Four shaft ends in a robot, each with a central hole that takes an M8 screw, need something to hold a ring or gear on them, and one common piece is to serve all four: 1,200 a year. Two hold the inner ring of a 6202 bearing (15 mm bore, about 21.5 mm over the ring) inside a 35 mm bore, 6 mm below its mouth, where a 1.5 mm thick circlip lies against the bearing with lugs reaching in to 26 mm diameter; these two shafts end 0.3 mm below the face of the ring. The third holds a bearing's inner ring with a 25 mm bore and 36 mm outside, and the fourth a pinion with a 22 mm bore; in both of these the shaft ends at least 2.5 mm inside, and nothing may stand out of the 35 mm bores.

One stepped disc does all four jobs. On the small bearings its 21 mm step presses on the inner ring alone. The step is 2 mm high, so the 32 mm disc passes over the 1.5 mm circlip and its lugs without touching.

On the other two, the same step drops into the 25 or 22 mm bore and the disc itself bears on the ring or gear. The shaft end lies deeper than the step, so the screw clamps the piece and not the shaft.

The disc clears the 35 mm bore by 1.5 mm all round. At 6 mm total thickness it ends flush with the mouth, and a countersink keeps the M8 head flush too.

C45 turned from bar stands the pressure under the screw head. At 1,200 a year, one part number also makes a longer turning run.

The part in CadQuery (millimetres):

```python
"""Retaining cap."""

import cadquery as cq

CLEAR = {3: 3.4, 4: 4.5, 5: 5.5, 6: 6.6, 8: 9, 10: 11, 12: 13.5, 16: 18}
CAP = dict(d=32, t=6, step=21, step_t=2, screw=8)  # the step lifts it clear of the circlip's lugs

SINK_D = 17.9  # ISO 10642, M8

cap = (
    cq.Workplane("XY")
    .circle(CAP["step"] / 2)
    .extrude(CAP["step_t"])
    .faces(">Z")
    .workplane()
    .circle(CAP["d"] / 2)
    .extrude(CAP["t"] - CAP["step_t"])
    .faces(">Z")
    .edges()
    .chamfer(1)
    .faces(">Z")
    .workplane()
    .cskHole(CLEAR[CAP["screw"]], SINK_D, 90)
)

result = cap
```
